We need the front piece of a 1U power module: air inlet, finger guard and bearing for its handle. 10,000 a year, indoors.

Datum: case front (depth, forwards), centre line (y, right positive), base (z); mm.
- Outline within 101.6 × 40.9. Flat, earthed steel plate behind, with 34.8 inlets at y −23.4 and 17.6, z 20.45.
- Plate screws M3, reaching depth 4: (−43.2, 34), (32.8, 35.6), (−39.4, 4.45), (33.6, 4.45).
- Fan screws, heads 6, driven from the front: y −7.4 and 1.6, z 4.45 and 36.45.
- Handle arms turn on 5 mm shoulder screws, M3, at z 10, depth 6.9, against faces at y ±46.4; 185 N each. Shut, its bar's underside is at z 38.4 and its tab rests at depth 10.2, with a captive M3 at (−43.2, 34) and a 3 mm press-in plunger at (−38.3, 35).
- Latch leaf, 8 wide, z 23, inner face y −48.3: stop it after 2.3 inward.
- Lamps, 3 mm: y 42, z 21.5, 26.5, 31.5.

Metal threads must carry 185 N at each pivot, and the shape is full of bosses and grilles, so I choose die-cast zinc, painted black. Its back is masked and lies bare on the plate, which earths it. Everything is drawn along the depth with at least 1° of draft, so a plain two-part die makes it. Threads, plunger bore and the pivots' flat seats, 0.6 mm deep, are machined afterwards.

Each grille is a hub, a ring and a cross of 1.5 mm bars. The widest gap is about 5.5 mm, too small for a finger, and the two leave 1,300 mm² open. The round inlet rims are flattened at the top. They end at z 37.75, under the handle's bar; full circles would reach 38.75 and hit it.

One boss serves two screws: the plate's reaches depth 4 from behind, and the captive one enters from the front. Its face at depth 10.2 stops the handle. A rib beside the leaf's slot limits the latch to 2.3 mm. Four 6.4 mm holes let the fan screws through.

The part in CadQuery (millimetres):

```python
"""Bezel. From the brief's datum, x is its y, y is its z, and z is the depth."""

import cadquery as cq
from math import radians, tan

WIDTH = 101.6
HEIGHT = 40.9
T = 1
WALL = WIDTH / 2 - T                        # inside face of a side wall
FAN = 40
FAN_HOLES = 32
FAN_PITCH = 41
FAN_MIDDLE = -2.9
FAN_Z = HEIGHT / 2
FANS = [(FAN_MIDDLE + s * FAN_PITCH / 2, FAN_Z) for s in (-1, 1)]
FAN_SCREWS = [(FAN_MIDDLE + s * (FAN_PITCH - FAN_HOLES) / 2, FAN_Z + v * FAN_HOLES / 2) for v in (1, -1) for s in (-1, 1)]
INLET_R = 17.4
FLANGE, FACE, NOSE = 2.4, 6, 11.2           # depths of the bezel
BODY_HALF, BODY_TOP, WING_Z, CAST_WALL, DRAFT = 46.2, 38, 14.8, 1.6, 1.5
GRILLE_DEPTH, GRILLE_BAR, INLET_FLAT = 8.4, 1.5, 1  # the inlets are flat under the handle
ACCESS_D = 6.4                              # the fan screws come out through the bezel
LAMP_Y, LAMP_ZS = 42, (21.5, 26.5, 31.5)
BAIL_T = 2
BAIL_BACK = 2.6
ARM_Y = 48.6                                # inside face of an arm
PIVOT_Z = 10
PIVOT_DEPTH = (BAIL_BACK + NOSE) / 2
PIVOT_PLAY = 0.2
PIVOT_Y = ARM_Y - BAIL_T - PIVOT_PLAY       # the bezel's pivot faces
PIVOT_D = 5
PIVOT_THREAD = 4.5
PIVOT_SEAT = 0.6
THUMB = (-43.2, 34)
THUMB_SEAT = 10.2
PLUNGER = (-38.3, 35)
PLUNGER_D = 3
PLUNGER_SEAT = 9.2
BEZEL_SCREWS = [THUMB, (32.8, 35.6), *[(FAN_MIDDLE + s * (FAN_PITCH + FAN_HOLES) / 2, FAN_Z - FAN_HOLES / 2) for s in (-1, 1)]]
LATCH_T = 0.5
LATCH_W = 8
LATCH_Z = 23
LATCH_STOP, LATCH_TRAVEL = 10, 2.3          # depth of the bezel's stop, and the leaf's way to it
LATCH_STOP_Y = -WALL + T + LATCH_T + LATCH_TRAVEL


def inlets(r):
    return (
        cq.Sketch()
        .push(FANS)
        .circle(r)
        .push([(y, z + r) for y, z in FANS])
        .rect(2 * r, 2 * INLET_FLAT, mode="s")
        .reset()
        .clean()
    )


def flared(sketch, depth, angle):
    """Prisms that widen upwards and keep their sharp corners."""
    solids = []
    for face in sketch:
        bottom = face.outerWire()
        top = bottom.offset2D(depth * tan(radians(angle)), "intersection")[0]
        solids.append(cq.Solid.makeLoft([bottom, top.moved(cq.Location((0, 0, depth)))]))
    return cq.Workplane().newObject(solids)


def make_bezel_cores():  # air inlets and pockets, open to the rear
    pockets = (
        cq.Sketch()
        .push([(FAN_MIDDLE, FAN_Z)])
        .rect(15, FAN_HOLES - ACCESS_D - 2 * CAST_WALL - 0.6)
        .rect(FAN_PITCH, 8, mode="s")
        .push(FANS)
        .circle(INLET_R + CAST_WALL, mode="s")
        .push([(LAMP_Y - 0.3, LAMP_ZS[1] - 0.5)])
        .rect(6, 21)
        .reset()
        .vertices()
        .fillet(0.8)
        .reset()
    )
    return (
        cq.Workplane()
        .placeSketch(inlets(INLET_R))
        .extrude(GRILLE_DEPTH, taper=3)
        .union(cq.Workplane().placeSketch(pockets).extrude(FACE - CAST_WALL, taper=3))
    )


tapped = True

flange = (
    cq.Sketch()
    .push([(0, HEIGHT / 2)])
    .rect(2 * BODY_HALF, HEIGHT)
    .push([(0, (WING_Z + HEIGHT) / 2)])
    .rect(WIDTH, HEIGHT - WING_Z)
    .reset()
    .clean()
    .vertices()
    .fillet(0.8)
    .reset()
)
bezel = cq.Workplane().placeSketch(flange).extrude(FLANGE, taper=DRAFT)

access = cq.Solid.makeCone(ACCESS_D / 2, ACCESS_D / 2 + 0.1, FLANGE)
bezel = bezel.cut(cq.Workplane().pushPoints(FAN_SCREWS).eachpoint(lambda loc: access.moved(loc)))

notch = (
    cq.Sketch()
    .rect(FAN_PITCH - FAN_HOLES + ACCESS_D + 0.6, HEIGHT - FAN_HOLES + ACCESS_D + 0.6)
    .vertices()
    .fillet(ACCESS_D / 2 + 0.3)
    .reset()
)
body = (
    cq.Sketch()
    .push([(0, 0.3 + (BODY_TOP - 0.3) / 2)])
    .rect(2 * BODY_HALF - 0.6, BODY_TOP - 0.3)
    .reset()
    .vertices()
    .fillet(1.5)
    .reset()
    .push([(FAN_MIDDLE, 0), (FAN_MIDDLE, HEIGHT)])
    .each(lambda loc: notch.moved(loc), mode="s")
    .reset()
)
bezel = bezel.union(
    cq.Workplane(origin=(0, 0, FLANGE)).placeSketch(body).extrude(FACE - FLANGE, taper=DRAFT)
)

pivots = (
    cq.Sketch()
    .push([(s * (PIVOT_Y - 4), PIVOT_Z) for s in (-1, 1)])
    .rect(8 + 2 * PIVOT_DEPTH * tan(radians(1)), PIVOT_D + 2.4)
    .reset()
    .vertices()
    .fillet(0.6)
    .reset()
)
bezel = bezel.union(
    cq.Workplane().placeSketch(pivots).extrude(PIVOT_DEPTH + PIVOT_D / 2 + 1.2, taper=1)
)

for place, r, seat in ((THUMB, 2.6, THUMB_SEAT), (PLUNGER, 2.7, PLUNGER_SEAT)):
    bezel = bezel.union(
        cq.Workplane(origin=(*place, FACE)).circle(r).extrude(seat - FACE, taper=DRAFT)
    )

bezel = bezel.union(  # stop for the latch
    cq.Workplane(origin=(LATCH_STOP_Y + 0.9, LATCH_Z, FLANGE))
    .rect(2.6, LATCH_W)
    .extrude(LATCH_STOP - FLANGE, taper=DRAFT)
)
bezel = bezel.union(
    cq.Workplane(origin=(0, 0, FACE)).placeSketch(inlets(INLET_R + 0.9)).extrude(NOSE - FACE, taper=1)
)
bezel = bezel.cut(make_bezel_cores())

grilles = (  # grilles: a hub, a ring and a cross
    inlets(INLET_R - 0.6)
    .push(FANS)
    .circle(10.5 + GRILLE_BAR / 2, mode="s")
    .circle(10.5 - GRILLE_BAR / 2)
    .circle(4.5, mode="s")
    .rect(FAN, GRILLE_BAR, mode="s")
    .rect(GRILLE_BAR, FAN, mode="s")
    .reset()
)
bezel = bezel.cut(flared(grilles, NOSE - GRILLE_DEPTH, 2).translate((0, 0, GRILLE_DEPTH)))

slot_w = LATCH_T + LATCH_TRAVEL + 0.3
slot = (  # the latch's slot
    cq.Sketch()
    .push([(LATCH_STOP_Y - LATCH_STOP * tan(radians(1)) - slot_w / 2, LATCH_Z)])
    .rect(slot_w, LATCH_W + 1.4)
    .reset()
    .vertices()
    .fillet(0.5)
    .reset()
)
bezel = bezel.cut(flared(slot, LATCH_STOP, 1))

lamp = cq.Solid.makeCone(1.6, 1.7, CAST_WALL)
bezel = bezel.cut(
    cq.Workplane(origin=(0, 0, FACE - CAST_WALL))
    .pushPoints([(LAMP_Y, z) for z in LAMP_ZS])
    .eachpoint(lambda loc: lamp.moved(loc))
)

if tapped:
    bezel = bezel.cut(cq.Workplane().pushPoints(BEZEL_SCREWS).circle(1.5).extrude(NOSE))
    bezel = bezel.cut(cq.Workplane().pushPoints([PLUNGER]).circle(PLUNGER_D / 2).extrude(NOSE))
    for s in (-1, 1):  # the shoulders stand in flat seats
        for r, depth in (
            (PIVOT_D / 2 + 0.05, PIVOT_SEAT),
            (1.5, PIVOT_SEAT + PIVOT_THREAD + 0.8),
            (1.25, PIVOT_SEAT + PIVOT_THREAD + 1.6),
        ):
            bezel = bezel.cut(
                cq.Workplane("YZ", origin=(s * (PIVOT_Y + PIVOT_PLAY), PIVOT_Z, PIVOT_DEPTH))
                .circle(r)
                .extrude(-s * (depth + PIVOT_PLAY))
            )

result = bezel
```
